A belt idler stands on a steel shelf 12.7 mm thick and must be pushed along it to tension the belt, then held while it is screwed down. Design the piece that the pushing screw works from, fixed at the shelf's end face, 30 mm from the idler's axis. Taking the shelf's top as datum, the idler's round foot is 40 mm across and 12 mm high, and moves 5 mm either way. Above it turns a wheel of 80 mm diameter whose underside is 14 mm up, so it passes over this piece. The push reaches about 1,000 N. The shelf is welded and coated, and 20 pieces are needed a year.

The push must meet the foot between 0 and 12 mm above the shelf, and everything must stay under the wheel at 14 mm. I cut a 30 x 25 mm lug from 9.53 mm mild steel plate and weld it to the shelf's end, flush with the underside. Its top then stands 12.3 mm above the shelf, 1.7 mm below the wheel.

An M5 thread runs through it 6.5 mm above the shelf, close to the middle of the foot's height. The full plate thickness gives nearly two diameters of thread. At the shelf's top the lug bends under 1,000 N x 6.5 mm; on a section of 30 x 9.53 mm that is 14 N/mm². A lock nut on the outer face holds the setting. The thread is masked when the welded shelf is powder coated.

CAD program (CadQuery, mm):

```python
"""Jack lug. Y is height above the shelf's top; Z points level out from the shelf's end face."""

import cadquery as cq

PLATE = 9.53
HEAVY = 12.7
JACK_LUG = (30, 25)
JACK_H = 6.5

result = (
    cq.Workplane("XY")
    .center(0, JACK_LUG[1] / 2 - HEAVY)
    .rect(*JACK_LUG)
    .extrude(PLATE)
    .cut(cq.Workplane("XY").center(0, JACK_H).circle(5 / 2).extrude(PLATE))
)
```
